The free end of a slim instrument arm needs closing, and the drive screw inside it needs its far bearing. Datum: the screw's axis at the arm's end face, y going back into the arm.

- The arm is a channel 22 mm wide, floor at z = -10.5, walls up to z = 10. With its side bars it measures x = ±24, z = ±15.
- Cross screws, M3, enter from both sides at y = 5, z = 0, and reach in to x = ±4.
- Bearing 5 x 11 x 5 with a wave washer of 0.8 mm fitted height behind it; the bearing's open face is at y = 14. The screw slips into it on assembly.
- The sliding column stops against this piece with up to 36 N.
- It is the part of the arm nearest to the user's hands.
- Splashes of dilute acid. 250 a year.

One piece of white acetal, milled, serves as cap, bearing seat and stop. A 3 mm plate covers the whole end, 48 x 30 mm, and a tenon 14 mm long fills the channel with 0.05 mm of play at each side and at the floor. Tenon and seat are cut in one set-up, since the tenon is what centres the bearing on the screw.

The seat is 11 mm across and 5.8 mm deep, for bearing and wave washer together. Its floor lies at y = 8.2, so 1.7 mm remains to the cross screws' hole.

When the column runs against the tenon, the cross screws take the push. Each sits in about 7 mm of acetal, so 36 N presses with 36/(2 x 3 x 7) = 0.9 MPa. The outer edges have 1 mm chamfers for the hands, and those at the tenon's end lead it into the channel.

The part in CadQuery (millimetres):

```python
"""End block."""

import cadquery as cq

LEAD_IN, EASED = 0.4, 1
WAVE_T = 0.8
SMALL_BEARING = (5, 11, 5)
GUIDE_W = 34
GUIDE_TOP = 10
GUIDE_GAP = 22
GUIDE_FLOOR = -10.5
GUIDE_FRONT = -423
BAR_T = 7
BAR_H = 30
BAR_X = GUIDE_W / 2
END_LIP, END_TENON, END_PLAY = 3, 14, 0.05
END_SCREW_Y = GUIDE_FRONT + 5

x, tenon = BAR_X + BAR_T, GUIDE_GAP / 2 - END_PLAY
tenon_floor = GUIDE_FLOOR + END_PLAY

end = (
    cq.Workplane("XY", origin=(0, -END_LIP, 0))
    .box(2 * x, END_LIP, BAR_H, centered=(True, False, True))
    .union(
        cq.Workplane("XY", origin=(0, 0, tenon_floor))
        .box(2 * tenon, END_TENON, GUIDE_TOP - tenon_floor, centered=(True, False, False))
    )
    .faces("<Y or >Y")
    .edges()
    .chamfer(EASED)
)

# bearing seat with a 90 degree lead-in
end = (
    end.faces(">Y")
    .workplane(origin=(0, END_TENON, 0))
    .hole(SMALL_BEARING[1], SMALL_BEARING[2] + WAVE_T)
    .faces(">Y")
    .edges("%CIRCLE")
    .chamfer(LEAD_IN)
)

# screw hole across the tenon
end = end.cut(
    cq.Workplane("YZ", origin=(-tenon, END_SCREW_Y - GUIDE_FRONT, 0))
    .circle(3 / 2)
    .extrude(2 * tenon)
)

result = end
```
